- First-stage wheel of a joint reducer; three of them run round one pinion, each on its own crank.
- Pinion: 12 teeth, module 2, 20 degrees, shift +0.4, 14 mm wide, at 63 mm centre distance. The step must be 4.25 to 1.
- Crank: external spline, module 1, 26 divisions, 28 mm over the tips, with a 3 mm slot in place of one tooth. Two retaining rings leave 8 mm between them.
- The wheel must go on in one angular position only, and all three must be identical.
- Room: a pocket 107 mm across and 18 mm deep, with the retaining rings in it too.
- 33 Nm rated, 163 Nm in an emergency stop, up to 1,400 rpm, in grease.
- 30,000 a year.

A step of 4.25 from 12 teeth gives 51. At 63 mm the shifts must cancel, so this wheel has -0.4 and comes out 104.4 mm across, 1.3 mm clear of the pocket wall.

The rated tooth force is 33 / 0.051 = 650 N, light for a 10 mm face, but the wheel runs for thousands of hours. I use 16MnCr5, forged, hobbed and carburised. The forging forms the web, 6 mm thick between the hub and the rim, so no metal is cut away there. The hub is 8 mm wide to fit between its rings.

The spline is broached with one groove missing, so the wheel fits only where the crank has its slot. A gear tooth and a 5 mm timing hole lie on the same line; the hole locates the wheel for broaching and hobbing. Since 51 and 12 both divide by three, three identical wheels mesh at 120 degrees.

The model, in CadQuery:

```python
"""Spur gear."""

import math
import cadquery as cq

EDGE = 0.5
SPLINE_MODULE = 1
SPLINE_TEETH = 26
SPLINE_D, SPLINE_BORE_D = SPLINE_MODULE * (SPLINE_TEETH + 2), SPLINE_MODULE * (SPLINE_TEETH - 1.6)
MODULE = 2
PRESSURE_ANGLE = 20
GEAR_TEETH = 51
SHIFT = 0.4
BACKLASH = 0.05
GEAR_W = 10
GEAR_HUB_D, GEAR_RIM_ID, GEAR_RECESS, HUB_RECESS = 44, 84, 2, 1
TIMING_HOLE_D, TIMING_HOLE_AT = 5, (GEAR_HUB_D + GEAR_RIM_ID) / 4
GEAR_TIP_D = MODULE * (GEAR_TEETH + 2 - 2 * SHIFT)


def polar(radius, angle):
    return radius * math.cos(math.radians(angle)), radius * math.sin(math.radians(angle))


def revolved(points):
    """A half section of (radius, height) points, revolved about z."""
    return cq.Workplane("XZ").polyline(points).close().revolve(360, (0, 0, 0), (0, 1, 0))


def tooth_chamfer(tip_d, face, way, edge):
    """What a chamfer takes off the tips at the face of a wheel whose metal lies toward `way`."""
    r = tip_d / 2
    return revolved([(r - edge - 1, face - way), (r + 1, face - way), (r + 1, face + way * (edge + 1))])


def tooth_half_angle(radius, module, teeth, shift, backlash):
    """Half the angle that an involute tooth takes up at this radius."""
    alpha, pitch_r = math.radians(PRESSURE_ANGLE), module * teeth / 2
    involute = lambda a: math.tan(a) - a
    thickness = module * (math.pi / 2 + 2 * shift * math.tan(alpha)) - backlash
    return math.degrees(thickness / 2 / pitch_r + involute(alpha) - involute(math.acos(min(1, pitch_r * math.cos(alpha) / radius))))


def gear_outline(module, teeth, shift, backlash):
    """An involute wheel with a tooth on +x."""
    root, tip = module * (teeth / 2 + shift - 1.25), module * (teeth / 2 + shift + 1)
    radii = [root + (tip - root) * k / 8 for k in range(9)]
    flank = [(r, tooth_half_angle(r, module, teeth, shift, backlash)) for r in radii]
    root_angle, tip_angle = flank[0][1], flank[-1][1]
    outline = cq.Workplane("XY").moveTo(*polar(root, -root_angle))
    for k in range(teeth):
        at = 360 / teeth * k
        outline = (
            outline
            .spline([polar(r, at - a) for r, a in flank[1:]], includeCurrent=True)
            .threePointArc(polar(tip, at), polar(tip, at + tip_angle))
            .spline([polar(r, at + a) for r, a in flank[-2::-1]], includeCurrent=True)
            .threePointArc(polar(root, at + 180 / teeth), polar(root, at + 360 / teeth - root_angle))
        )
    return outline.close()


def hub_spline_points():
    """The broached spline in a spur gear. The groove on +x is left out, so it goes on only over the crank's index slot."""
    low, high = SPLINE_BORE_D / 2, SPLINE_D / 2 + SPLINE_MODULE / 10
    radii = [low + (high - low) * k / 3 for k in range(4)]
    flank = [(r, tooth_half_angle(r, SPLINE_MODULE, SPLINE_TEETH, 0, 0)) for r in radii]
    groove = [(r, -a) for r, a in flank] + flank[::-1]
    return [(low, 0), *(polar(r, a + 360 / SPLINE_TEETH * k) for k in range(1, SPLINE_TEETH) for r, a in groove)]


# A tooth, the spline's wide master tooth and the timing hole lie on +x
bore, hub, rim = SPLINE_BORE_D / 2, GEAR_HUB_D / 2, GEAR_RIM_ID / 2
gear = (
    gear_outline(MODULE, GEAR_TEETH, -SHIFT, BACKLASH)
    .extrude(GEAR_W)
    .cut(cq.Workplane("XY").polyline(hub_spline_points()).close().extrude(GEAR_W))
    .cut(cq.Workplane("XY").center(TIMING_HOLE_AT, 0).circle(TIMING_HOLE_D / 2).extrude(GEAR_W))
)
for face, way in ((0, 1), (GEAR_W, -1)):
    floor, hub_face = face + way * GEAR_RECESS, face + way * HUB_RECESS
    gear = gear.cut(tooth_chamfer(GEAR_TIP_D, face, way, EDGE))
    gear = gear.cut(revolved([(0, face), (rim, face), (rim - 2 * GEAR_RECESS, floor), (hub + 2 * (GEAR_RECESS - HUB_RECESS), floor), (hub, hub_face),
                              (bore + EDGE, hub_face), (bore - EDGE, hub_face + 2 * way * EDGE), (0, hub_face + 2 * way * EDGE)]))

result = gear
```
